The legs and levelling feet under a large moulding machine need a cover that keeps dirt and shoes out and comes off for levelling. On each side stand three legs, 200 mm square, centred 560 mm from the machine's middle. This cover takes the two at the clamp end, whose outer end faces are 1,555 mm apart; the third has its own. Each end face has M6 threads on the leg's centre line, 165 and 300 mm above the floor. The feet are 150 mm across.

Above, the side panel's bottom edge lies 440 mm from the floor. Its lip reaches in to 727 mm from the machine's middle, and the cover has to pass behind it. Floors are uneven and get mopped. Both sides need one, so 120 a year.

Since the threads are in the legs' end faces, the cover can be a wide U that slips over both legs from the front, with no brackets. It is laser-cut from 2 mm DC01, folded twice and powder coated. Its inside width equals the legs' 1,555 mm, so the sides lie against them.

- The front stands 720 mm from the machine's middle. That is 7 mm behind the panel's lip, and clear of the feet, which reach 635 mm.
- The height runs from 15 to 450 mm. The lower gap allows for uneven floors and a mop, and lets the cover drop clear of the lip when it comes off; the top goes 10 mm up behind the panel, so no slit shows.
- The sides are 240 mm deep. The screws sit 160 mm back, which leaves 80 mm of sheet behind them.

Four M6 screws hold it, and none is visible from the front.

CAD program (build123d, mm):

```python
"""Long plinth. Origin in the middle of the front's outer face, 720 from the machine's middle and 232.5 above the floor; y points in toward the machine's middle, z up."""

import math
from build123d import *

XP, XM, YP, YM, ZP, ZM = (Vector(v) for v in ((1, 0, 0), (-1, 0, 0), (0, 1, 0), (0, -1, 0), (0, 0, 1), (0, 0, -1)))
CUT = Mode.SUBTRACT
CLEAR = {3: 3.4, 4: 4.5, 5: 5.5, 6: 6.6, 8: 9, 10: 11, 12: 13.5, 16: 17.5, 20: 22}  # ISO 273
SHEET = 2
BEND = 2
BEAM_Y = 560
LEG = (200, 200, 10)
LEG_X = (-2750, -1395, -78)
PLINTH_Y, PLINTH_Z, PLINTH_BACK, PLINTH_BOLTS = 720, (15, 450), 480, (165, 300)


def facing(at, way):
    return Plane(Vector(at), x_dir=YP if abs(way.X) > 0.5 else XP, z_dir=way)


def half(size):
    return -size / 2, size / 2


def pegs(points, way, d, length, mode=Mode.ADD, end=None):
    """Cylinders, or cones that end at another diameter, from the points along the way."""
    planes = [facing(p, way) for p in points]
    add([Solid.make_cylinder(d / 2, length, p) if end is None else Solid.make_cone(d / 2, end / 2, length, p) for p in planes], mode=mode)


def bend_section(plane, centre, a, b, t, radius=BEND):
    """The section of a bend about centre, from direction a to direction b."""
    mid = (a + b).normalized()
    with BuildSketch(plane) as sketch:
        with BuildLine():
            for r in (radius, radius + t):
                ThreePointArc(*(centre + v * r for v in (a, mid, b)))
            for v in (a, b):
                Line(centre + v * radius, centre + v * (radius + t))
        make_face()
    return sketch.sketch


def folded(plane, path, spans, trims=None, t=SHEET, r=BEND):
    """Sheet on the left of a path in the plane. spans: its limits along the plane's normal at each point of the path; trims: other limits for whole legs."""
    path, trims = [Vector(p) for p in path], trims or {}
    spans = spans if isinstance(spans, list) else [spans] * len(path)
    ways = [(b - a).normalized() for a, b in zip(path, path[1:])]
    lefts = [ZP.cross(w) for w in ways]
    turns = [0, *(math.atan2(a.cross(b).Z, a.dot(b)) for a, b in zip(ways, ways[1:])), 0]
    backs = [(r + t * (turn > 0)) * math.tan(abs(turn) / 2) for turn in turns]
    world = lambda p, w=0: plane.from_local_coords((p.X, p.Y, w))
    for k, (way, left) in enumerate(zip(ways, lefts)):
        a, b = path[k] + way * backs[k], path[k + 1] - way * backs[k + 1]
        first, last = trims.get(k, spans[k]), trims.get(k, spans[k + 1])
        leg = Face(Wire.make_polygon([world(a, first[0]), world(b, last[0]), world(b, last[1]), world(a, first[1])]))
        extrude(leg, t, dir=world(left) - plane.origin)
        if abs(turns[k + 1]) > 1e-6:
            after, side = trims.get(k + 1, spans[k + 1]), math.copysign(1, turns[k + 1])
            w0, w1 = max(last[0], after[0]), min(last[1], after[1])
            centre = b + left * (r + t if side > 0 else -r)
            extrude(bend_section(plane.offset(w0), centre, left * -side, lefts[k + 1] * -side, t, r), w1 - w0, dir=plane.z_dir)


w, back = (LEG_X[1] - LEG_X[0] + LEG[0]) / 2 + SHEET, PLINTH_Y - PLINTH_BACK
with BuildPart() as plinth:
    folded(Plane.XY, [(-w, back), (-w, 0), (w, 0), (w, back)], half(PLINTH_Z[1] - PLINTH_Z[0]))
    pegs([(-w, PLINTH_Y - BEAM_Y, z - sum(PLINTH_Z) / 2) for z in PLINTH_BOLTS], XP, CLEAR[6], 2 * w, CUT)

result = plinth.part
```
